Carries about 18 kg of electrical units in a cabinet. It is wired on the bench, then screwed down from above. Datum: middle, x right, y forward, mm.

- Seven M5 bosses, 12.7 high: middle, and radius 400 every 60° from +x.
- M4 points: drives x ±40, ±120, ±200, y −277, −103; computer x 17, 303, y −15, 185; supply x −238, −62, y 160; filter x −188, −72, y −20; resistor x ±98, y −345; battery x 283, y −198, −72; rails (−275, −135), (−275, 105), (−210, 58), (−10, 58); earth (−260, −195); clamps x ±135, ±185, y −335, repeated at 120° and 240°.
- M3 board points: x −125, −75, 25, y 275, 345.
- Room: hexagon 920 across flats, two flats facing ±y.
- No loose nuts underneath; must conduct to earth.
- 120 a year.

With no nuts allowed below, the plate itself has to hold the threads. At 4.76 mm it gives an M4 screw nearly seven turns and an M3 more than nine, so every unit is fixed from above. The 12.7 mm bosses leave space for screw tips.

I choose 5052-H32 aluminium, left bare so that the earth screw makes contact. The plate weighs about 8.5 kg; steel of the same thickness would weigh 25 kg, which is awkward to lower with the units on it. Aluminium also spreads the drives' heat better.

The outline is a hexagon 880 mm across flats, 20 mm clear of the room on each side, with corners rounded to 60 mm. All holes are laser-cut in one setting: seven at 5.5 mm for the bosses, and the rest tapped afterwards, 41 to M4 and six to M3.

The model, in CadQuery:

```python
"""Equipment plate."""

import math
import cadquery as cq

PLATE = 4.76
CLEAR = {3: 3.4, 4: 4.5, 5: 5.5, 6: 6.6, 8: 9, 10: 11, 20: 21}
THIRDS = (0, 120, 240)
TRAY = 440
TRAY_SCREW_AT = 400
DRIVE_X = (-120, 120, 200, 40, -40, -200)
DRIVE_Y = -190
DRIVE_HOLES = [(0, -87), (0, 87)]
PC_AT = (160, 85)
PC_HOLES = [(x, y) for x in (-143, 143) for y in (-100, 100)]
SUPPLY_AT = (-150, 160)
SUPPLY_HOLES = [(-88, 0), (88, 0)]
FILTER_AT = (-130, -20)
FILTER_HOLES = [(-58, 0), (58, 0)]
RESISTOR_AT = (0, -345)
RESISTOR_HOLES = [(-98, 0), (98, 0)]
BATTERY_AT = (283, -135)
BATTERY_HOLES = [(0, -63), (0, 63)]
DIN_RAILS = {"DIN rail": ((-275, -15), 0, 260), "Breaker rail": ((-110, 58), -90, 220)}  # 35 x 7.5 to IEC 60715: place, turn, length
DIN_INSET = 10
BOARD_AT = (-50, 310)
BOARD_HOLES = [(x, y) for x in (-75, -25, 75) for y in (-35, 35)]
EARTH_AT = (-260, -195)
CLAMP_HOLES = (-25, 25)
CLAMP_AT = (160, 335)


def polar(r, angle):
    return (r * math.cos(math.radians(angle)), r * math.sin(math.radians(angle)))


def circle_of(pcd, angles):
    return [polar(pcd / 2, a) for a in angles]


def turn(point, angle):
    x, y = point
    c, s = polar(1, angle)
    return (x * c - y * s, x * s + y * c)


def spread(at, holes):
    return [(at[0] + x, at[1] + y) for x, y in holes]


LEG_PLACES = [(side, angle) for angle in THIRDS for side in (-1, 1)]
CLAMP_SCREWS = [turn((s * CLAMP_AT[0] + x, -CLAMP_AT[1]), a) for s, a in LEG_PLACES for x in CLAMP_HOLES]
TRAY_SCREWS = [(0, 0), *circle_of(2 * TRAY_SCREW_AT, range(0, 360, 60))]

TRAY_M4 = [*[p for x in DRIVE_X for p in spread((x, DRIVE_Y), DRIVE_HOLES)], *spread(PC_AT, PC_HOLES), *spread(SUPPLY_AT, SUPPLY_HOLES),
           *spread(FILTER_AT, FILTER_HOLES), *spread(RESISTOR_AT, RESISTOR_HOLES), *spread(BATTERY_AT, BATTERY_HOLES)]
DIN_HOLES = {name: [(0, s * (length / 2 - DIN_INSET)) for s in (-1, 1)] for name, (_, _, length) in DIN_RAILS.items()}
DIN_SCREWS = [p for name, (at, angle, _) in DIN_RAILS.items() for p in spread(at, [turn(h, angle) for h in DIN_HOLES[name]])]

plate = (
    cq.Workplane("XY")
    .polygon(6, 2 * TRAY / math.cos(math.radians(30)))
    .extrude(PLATE)
    .edges("|Z")
    .fillet(60)
    .faces(">Z")
    .workplane(origin=(0, 0, PLATE))
    .pushPoints(TRAY_SCREWS)
    .hole(CLEAR[5])
    .pushPoints([*TRAY_M4, *CLAMP_SCREWS, *DIN_SCREWS, EARTH_AT])
    .hole(4)  # M4
    .pushPoints(spread(BOARD_AT, BOARD_HOLES))
    .hole(3)  # M3
)

result = plate
```
